A drone's landing leg is folded by a carriage that runs between two upright aluminium rails, and each side needs something for it to run on. The rails are of bare 7075-T6, 2 mm thick, with inner faces 26 mm apart. Each has a slot 12.2 mm high and 132 mm long, with corners of 3 mm radius.

The carriage hangs on two cross pins of 8 mm, 36 mm apart, both at the slot's mid height. The pins' heads and clips, 12 mm across, stand over the slot just outside the rails' outer faces, and the carriage's own parts reach 10.8 mm from the centreline.

It travels 72 mm in 22 s, once out and once back per flight, and should stop against the slot's ends. On landing it stands still, but each side then takes 0.8 kN upward and a tilting moment of 49 N m about the middle between the pins. No oiling in service, salty air, 24 a year.

Pins running directly in the slot would bear on two lines and dig into the thin rail. A bar that holds both pins spreads the load along its flat edges. It is 60 mm long: the 36 mm between pins and 12 mm beyond each. In a 132 mm slot that leaves the 72 mm of travel, and its ends are the stops.

On landing, 49 N m tilts the bar through its play until it bears at opposite ends of its 54 mm of straight edge: 0.9 kN at each, and 1.3 kN at the upper one with its half of the direct load. The metals give until about 5 mm of edge bears on the 2 mm rail, at some 130 MPa. Phosphor bronze stands that at rest and slides on aluminium without seizing. In salty air, though, bare aluminium corrodes beside bronze, and the slot would pit until the bar jams: as drawn, the pair misses that need. So the rails' designer is asked to have them hard-anodised 25 µm thick, slot edges included, and sealed, before the bars are fitted. That takes little more than 0.01 mm from the play on each side. The places where the rails are glued to the frames and the belly, and where the leg's limit switches are glued on, are to be masked first: glue holds poorly on a sealed coat, and the joints with frames and belly take the landing's push.

The bar is 12 mm high, with 0.1 mm of play above and below, of which the rails' coat leaves 0.09 mm. A 16 mm high flange, 2 mm thick, lies inside the rail and keeps the bar from slipping out sideways. It is milled from flat bar in two set-ups, and the pin holes are reamed.

CAD program (FreeCAD, mm):

```python
"""Slide. Its flange lies inside the rail, and its flat back in the rail's slot.

x runs along the slot from the middle between the pins. z points outward from the flange's inner face, which lies 10.9 mm from the carriage's centreline.
"""

import FreeCAD as App
import Part
from FreeCAD import Vector

CARRIAGE_PIN = (950, -160)
PIN_D = 8
RAIL_T = 2
SLIDE_H, SLIDE_END, SLIDE_R, SLIDE_FLANGE, SLIDE_PLAY = 12, 12, 3, (16, 2), 0.1  # a bronze bar on each side carries both pins, and runs in the rail's slot
GUIDE_PIN_Y = 914
SLIDE_PINS = CARRIAGE_PIN[0] - GUIDE_PIN_Y
SLIDE_L, SLIDE_T = SLIDE_PINS + 2 * SLIDE_END, SLIDE_FLANGE[1] + SLIDE_PLAY + RAIL_T

bars = []
for height, thick in (SLIDE_FLANGE, (SLIDE_H, SLIDE_T)):
    bar = Part.makeBox(SLIDE_L, height, thick, Vector(-SLIDE_L / 2, -height / 2, 0))
    corners = [e for e in bar.Edges if abs(e.CenterOfMass.z - thick / 2) < 1e-6]
    bars.append(bar.makeFillet(SLIDE_R, corners))
slide = bars[0].fuse(bars[1]).removeSplitter()

for x in (-SLIDE_PINS / 2, SLIDE_PINS / 2):
    slide = slide.cut(Part.makeCylinder(PIN_D / 2, SLIDE_T, Vector(x, 0, 0)))

result = slide
Part.show(result)
```
